- This part closes the front of a size 60 servo motor, carries its main bearing and is the mounting flange.
- Datum: flange face, on the axis, measured rearward; y down.
- Machine side: 60 mm square flange, pilot 50 h7 x 3 mm, four M5 screws on a 70 mm circle.
- Bearing: 15 x 35 x 11 mm, sealed, from 0 to 11 mm, outer ring clamped both ways. Load 312 N across, 128 N along.
- Clamp plate behind it: 50 mm diameter, 30 mm bore, 2.5 mm thick; three M2.5 threads at radius 21.2 mm, at 30°, 150° and 270°; a 5 mm wide tab to radius 26.1 mm, pointing down.
- Frame: starts at 7 mm, bore 53 mm. M3 tie screws at (±26, ±15), heads 5.5 mm, kept below the flange face.
- Shaft: 15 mm from -2.5 mm on; a circlip ahead of the bearing reaches radius 10.8 mm. Splash must be kept out.
- Resin begins at 14.2 mm.
- 10,000 a year.

At 10,000 a year a die casting in A380 pays, with 0.4 mm of stock where it is machined. Bearing seat and spigot are cut in one set-up so that they run true to each other. The pilot is turned last, located on that spigot.

The seat is 10.8 mm deep for an 11 mm bearing. The ring stands 0.2 mm proud, so the plate clamps the ring and not the casting. The plate lies in a 1.5 mm deep rim, and a notch for its tab lines up the screw holes.

Cored pockets leave walls of about 2.5 mm round the seat and 2.2 mm at the spigot. Three 7 mm ribs between them carry the clamp screws.

Ahead of the bearing, a 30 mm recess clears the circlip. The lip in front of it has a 15.6 mm hole, a gap of 0.3 mm round the shaft. The gap only holds back the worst of the splash; the bearing's own seals keep it out of the motor, so an open bearing won't do here. Tie screw heads are sunk 5.3 mm, which leaves 1.7 mm under them, backed by the frame.

The model, in CadQuery:

```python
"""Front shield."""

import math
import cadquery as cq

SQUARE = 60
FLANGE_T, FLANGE_R = 7, 4
PILOT_D, PILOT_H = 50, 3  # standard face of frame size 60: pilot 50 h7
MOUNT_PCD, MOUNT_HOLE = 70, 5.8  # standard face of frame size 60: four holes for M5
TIE_X, TIE_Z = 26, 15  # tie screws at (±26, ±15)
SPIGOT_PLAY = 0.03
PILOT_UNDER = 0.012
LEAD_IN, EASE = 0.5, 0.3  # large and small chamfers on seats
DIE_DRAFT = 2
CORE_DRAFT = 3
DIE_STOCK = 0.4  # on the machined faces of die castings
CLEAR = {2.5: 2.9, 3: 3.4, 6: 6.6}
FRAME_BORE = 53  # takes this part's spigot
FRONT_BEARING, FRONT_BEARING_Y = (15, 35, 11, 21.4), 0  # 6202: bore, outside, width, inner ring's outside
FRONT_SEAT_OVER = 0.01
RETAINER_D = 50
RETAINER_BORE = 30
RETAINER_R = 21.2
RETAINER_ANGLES = (30, 150, 270)
RETAINER_TAB_W = 5
RETAINER_PLAY = 0.2
RIM_H = 1.5
RETAINER_Y, RETAINER_NIP = FRONT_BEARING_Y + FRONT_BEARING[2], 0.2  # the outer ring stands proud of the hub, so that the plate clamps it
FRONT_HUB_L = RETAINER_Y - RETAINER_NIP
SHAFT_HOLE, LIP_T = 15.6, 1.5
FRONT_POCKET, FRONT_POCKET_FLOOR, RIB_W, POCKET_R, FLOOR_R = (20, 24.3), 1.5, 7, 1.5, 0.8
RETAINER_SINK, TIE_SINK = (5, 2.6), (6, 5.3)  # counterbores: diameter, depth


def polar(radius, angle):
    return radius * math.cos(math.radians(angle)), radius * math.sin(math.radians(angle))


def corners(x, y):
    return [(x, y), (-x, y), (-x, -y), (x, -y)]


MOUNT_HOLES = corners(*polar(MOUNT_PCD / 2, 45))
BODY_SCREWS = corners(TIE_X, TIE_Z)
RETAINER_SCREWS = [polar(RETAINER_R, a) for a in RETAINER_ANGLES]


def pocket_outline(radii, ribs):
    """The cored ring of a shield, between its evenly spaced ribs, the first of them on +x."""
    return (
        cq.Sketch()
        .circle(radii[1])
        .circle(radii[0], mode="s")
        .parray(SQUARE / 2, 0, 360, ribs)
        .rect(SQUARE, RIB_W, mode="s")
        .reset()
        .vertices()
        .fillet(POCKET_R)
        .reset()
    )


def circles(part, diameter, z):
    """The round edges of that diameter about the axis, at that height."""
    return [
        e
        for e in part.edges("%CIRCLE").vals()
        if abs(e.radius() - diameter / 2) < 0.004 and (e.arcCenter() - cq.Vector(0, 0, z)).Length < 0.01
    ]


def disc(diameter, z, height):
    """A cylinder about the axis, standing at that height."""
    return cq.Workplane("XY", origin=(0, 0, z)).circle(diameter / 2).extrude(height)


def flange_outline():
    return cq.Sketch().rect(SQUARE, SQUARE).vertices().fillet(FLANGE_R).reset()


def front_pockets():
    return (
        cq.Workplane("XY", origin=(0, 0, FRONT_HUB_L + DIE_STOCK))
        .placeSketch(pocket_outline(FRONT_POCKET, len(RETAINER_ANGLES)))
        .extrude(FRONT_POCKET_FLOOR - FRONT_HUB_L - DIE_STOCK, taper=CORE_DRAFT)
        .faces("<Z")
        .edges()
        .fillet(FLOOR_R)
        .rotate((0, 0, 0), (0, 0, 1), RETAINER_ANGLES[0])
    )


pilot, spigot, seat_d = PILOT_D - PILOT_UNDER, FRAME_BORE - SPIGOT_PLAY, FRONT_BEARING[1] + FRONT_SEAT_OVER
nest, rim = RETAINER_D + RETAINER_PLAY, FRONT_HUB_L + RIM_H

shield = (
    cq.Workplane("XY")
    .placeSketch(flange_outline())
    .extrude(FLANGE_T, taper=DIE_DRAFT)
    .union(disc(spigot, 0, rim))
    .cut(disc(nest, FRONT_HUB_L, RIM_H))
    .cut(front_pockets())
    .union(disc(pilot, -PILOT_H, PILOT_H))
    .cut(disc(seat_d, FRONT_BEARING_Y, FRONT_HUB_L))
    .cut(disc(RETAINER_BORE, LIP_T - PILOT_H, PILOT_H))  # clears the circlip and the inner ring
    .cut(disc(SHAFT_HOLE, -PILOT_H, PILOT_H))
)
shield = shield.newObject(
    circles(shield, pilot, -PILOT_H) + circles(shield, spigot, rim) + circles(shield, seat_d, FRONT_HUB_L)
).chamfer(LEAD_IN)
shield = shield.newObject(circles(shield, nest, rim)).chamfer(EASE)
shield = shield.cut(
    cq.Workplane("XY", origin=(0, 0, FRONT_HUB_L)).box(
        RETAINER_TAB_W + RETAINER_PLAY, SQUARE, RIM_H, centered=(True, False, False)
    )
)
shield = (
    shield.copyWorkplane(cq.Workplane("XY"))
    .pushPoints(MOUNT_HOLES)
    .circle(MOUNT_HOLE / 2)
    .cutThruAll()
)
for places, z, d, (sink, depth) in (
    (BODY_SCREWS, 0, 3, TIE_SINK),
    (RETAINER_SCREWS, -PILOT_H, 2.5, RETAINER_SINK),
):
    shield = (
        shield.copyWorkplane(cq.Workplane("XY", origin=(0, 0, z)))
        .pushPoints(places)
        .circle(sink / 2)
        .cutBlind(depth)
        .pushPoints(places)
        .circle(CLEAR[d] / 2)
        .cutThruAll()
    )

result = shield
```
